- Soft lining between a fingertip and the stiff shell round it, which also covers the edges of a touch element.
- Datum: at the height of the shell's flat floor, below the shell's foremost point, which is on the rim at the fingertip end, taken before the rim's outer edge is rounded by 0.5. The finished shell begins 0.5 behind the datum, and the floor itself ends 8.8 behind it.
- Shell: hollow of 10.1 radius about an axis 9.3 up; rim 4.0 up; 38.5 long from the datum, open toward the wrist. From 14.7 behind the datum the hollow closes toward the fingertip as half an ellipsoid, 15 long. Seen from the side, the upper corner of the open end is rounded by 3.5. The round hollow is only 7.9 wide at the floor, so a recess of 10.3 x 18.3 is cut into its sides for the element.
- Element: 10 x 18, centred 18.8 behind the datum, its top 1.1 up. On it a plate of 9.4 x 17.4 carries six moving tongues. They reach the plate's long edges and leave only 0.7 of still frame at the fingertip end and 1.0 at the wrist end.
- Pips on the tongues stand 0.9 to 1.2 above the plate and must reach the skin.
- In a tight grip the fingertip slides along the lining.
- Sweat and skin oil.
- 400 a year.

Skin oil and rubbing point to nitrile rubber, pressed in a two-part mould. The wall is about 0.9, and the outside is 0.03 smaller than the shell's hollow, for the bond.

The window over the element is the main choice. The tongues run right to the plate's long edges, so rubber there would hold them still. The window is therefore 9.8 wide, wider than the plate, and 16 long. The lining covers only the still frame, by 0.6 at the fingertip end and 0.8 at the wrist end.

Over the element's ends the lining is 0.9 thick, so its skin side lies 2.0 above the shell's floor. The pips then end level with it or up to 0.3 proud, and the finger meets them without pressing hard. Underneath, a pocket 1.1 deep fits round the element. The lining starts 0.8 inside the shell's open end and rises to the shell's rim.

The part in CadQuery (millimetres):

```python
"""Tip liner. The origin lies 3.1 below the datum, so the shell's floor is at y = 3.1; x runs across the finger, y toward the skin, z to the fingertip."""

import math
import cadquery as cq

PAD_R = 11.6
PAD_CROWN = 0.8
PAD_RIM = 7.1
PAD_CORNER = 3.5
TIP_WALL, TIP_DOME = 1.5, 16.5
ELEMENT_W, ELEMENT_LONG, ELEMENT_CORNER, ELEMENT_FROM_TIP, ELEMENT_FLOOR = 10, 18, 2, 27.8, 3.1
FOAM_THICK = 0.5
TIP_BOARD_THICK = 0.4
PIEZO_THICK = 0.2
LINER_WALL, LINER_INSET, LINER_WINDOW = 0.9, 0.8, (4.9, -8.1, 7.9)
LONG_TIP = 38.5


def layer(width, length, r, z, y0, y1):
    """A round-cornered outline in x and z, centred at height z, made solid from height y0 to y1."""
    return (
        cq.Workplane("XZ", origin=(0, y0, z))
        .rect(width, length)
        .extrude(y0 - y1)
        .edges("|Y")
        .fillet(r)
    )


def fingertip(wall, start):
    """The round of a fingertip, wall inside the shell's outside; the shell's apex is at z = 0."""
    axis = PAD_CROWN + PAD_R
    centre = -TIP_DOME * math.sqrt(1 - ((axis - PAD_RIM) / PAD_R) ** 2)
    return (
        cq.Workplane("XZ", origin=(0, axis, 0))
        .moveTo(0, start)
        .lineTo(PAD_R - wall, start)
        .lineTo(PAD_R - wall, centre)
        .ellipseArc(PAD_R - wall, TIP_DOME - wall, 0, 90)
        .close()
        .revolve(360, (0, 0), (0, 1))
    )


ELEMENT_TOP = ELEMENT_FLOOR + FOAM_THICK + TIP_BOARD_THICK + PIEZO_THICK

start = LINER_INSET - LONG_TIP
half, near, far = LINER_WINDOW
element_z = ELEMENT_LONG / 2 - ELEMENT_FROM_TIP

# The shell's hollow round the element, a bond line smaller.
room = (
    cq.Workplane(origin=(0, ELEMENT_FLOOR, start))
    .box(2 * PAD_R, PAD_RIM - ELEMENT_FLOOR, -start, centered=(True, False, False))
    .edges(">Y and <Z")
    .fillet(PAD_CORNER)
    .intersect(fingertip(TIP_WALL + 0.03, start - 1))
)

# The liner laps the element's rim and leaves its tongues free.
element_room = layer(
    ELEMENT_W + 0.3, ELEMENT_LONG + 0.3, ELEMENT_CORNER + 0.15, element_z, ELEMENT_FLOOR, ELEMENT_TOP
)
window = layer(2 * half, far - near, 1, element_z - (near + far) / 2, ELEMENT_TOP, PAD_RIM)

# The liner's hollow, down to a wall above the element
hollow = fingertip(TIP_WALL + LINER_WALL, start - 2).intersect(
    cq.Workplane(origin=(0, ELEMENT_TOP + LINER_WALL, start - 1))
    .box(2 * PAD_R, PAD_R, LONG_TIP + 1, centered=(True, False, False))
)

result = room.cut(element_room).cut(window).cut(hollow)
```
